In a 24 kV vacuum interrupter this part carries the moving contact, and leads its current out through a bellows. Heights count from its lower end, contacts open.

- Lower end: stands in a clamp's seat, 28 mm bore, 3 mm deep. A steel bush, 15.94 x 24 mm, is brazed into it and takes an M12 stud, tightened with 40 N m.
- 45 to 81 mm: a fixed guide, slid on from below, with a 28.1 mm bore and two flats 22.05 mm apart. It must take that torque, as the bellows cannot.
- 113.4 mm: top face of a sheet shield with a 28 mm hole, brazed on. The bellows below pushes it up with 150 N.
- 143 mm: floor of the contact's seat, 28 mm bore, 3 mm deep.
- Lift 12 mm, and 3 mm more as contacts wear; 10,000 operations under 2,700 N.
- 630 A; 25 kA for 1 s.
- Vacuum brazed; its upper part stays in vacuum.
- 1,500 a year.

Current and vacuum decide the material: oxygen-free copper conducts well and gives off little gas in the furnace and afterwards. The stem is turned, then two flats are milled.

The bar is 27.92 mm thick, which leaves 0.08 mm for braze in shield and contact. Between the flats 543 mm² remain, so 630 / 543 = 1.2 A/mm². Round the bush's bore it is 342 mm², or 1.8 A/mm².

The flats are 22 mm apart and pass the tightening torque to the guide. They run out at the lower end, so that the guide can slide on, and are 85 mm long. That is 4 mm past the guide with the contacts open, and they still fill it after 15 mm of lift.

A collar, 35 mm across and 4 mm high, gives the shield a face to be brazed to, and the air's 150 N presses the shield against it. The furnace leaves copper too soft for a good thread, hence the 16 mm bore, 24.5 mm deep, for the steel bush.

CAD program (FreeCAD, mm):

```python
"""Moving stem."""

import math

import FreeCAD as App
import Part
from FreeCAD import Vector

THIN = 1.52
ROOM_H = 286
GAP = 12
CUP_HOLE = 35
BOTTLE_Z = 296
HOOD_T = 0.91
STEM_D = 28
STEM_FLATS = 22
STEM_COLLAR = 4
STEM_SEAT = 3
STEM_BORE = 16
STEM_BORE_L = 24.5
CONTACT_T = 12
FIXED_FACE = BOTTLE_Z + 109
MOVING_FACE = FIXED_FACE - GAP
BELLOWS_L = 56
BELLOWS_Z = BOTTLE_Z + THIN
BELLOWS_TOP = BELLOWS_Z + BELLOWS_L
GUIDE_L = 36
CLAMP_Z = 222
CLAMP_H = 22
STEM_Z = CLAMP_Z + CLAMP_H - STEM_SEAT
STEM_FLAT_L = ROOM_H + GUIDE_L + 4 - STEM_Z

r = STEM_D / 2 - 0.04
collar, tip = BELLOWS_TOP + HOOD_T - STEM_Z, MOVING_FACE - CONTACT_T + STEM_SEAT - STEM_Z
collar_r, collar_top = CUP_HOLE / 2, collar + STEM_COLLAR
round_r = 2
round_mid = round_r * (1 - math.sqrt(0.5))

lower = Part.makePolygon([
    Vector(0, 0, 0),
    Vector(r - 0.5, 0, 0),
    Vector(r, 0, 0.5),
    Vector(r, 0, collar),
    Vector(collar_r, 0, collar),
    Vector(collar_r, 0, collar_top - round_r),
])
rounding = Part.Arc(
    Vector(collar_r, 0, collar_top - round_r),
    Vector(collar_r - round_mid, 0, collar_top - round_mid),
    Vector(collar_r - round_r, 0, collar_top),
).toShape()
upper = Part.makePolygon([
    Vector(collar_r - round_r, 0, collar_top),
    Vector(r, 0, collar_top),
    Vector(r, 0, tip),
    Vector(0, 0, tip),
    Vector(0, 0, 0),
])
profile = Part.Face(Part.Wire(lower.Edges + [rounding] + upper.Edges))
stem = profile.revolve(Vector(0, 0, 0), Vector(0, 0, 1), 360)

for y in (-STEM_FLATS / 2 - 4, STEM_FLATS / 2):
    # in the guide, they hold the stem while the stud is tightened
    stem = stem.cut(Part.makeBox(STEM_D, 4, STEM_FLAT_L, Vector(-STEM_D / 2, y, 0)))
stem = stem.cut(Part.makeCylinder(STEM_BORE / 2, STEM_BORE_L))

result = stem.removeSplitter()
Part.show(result)
```
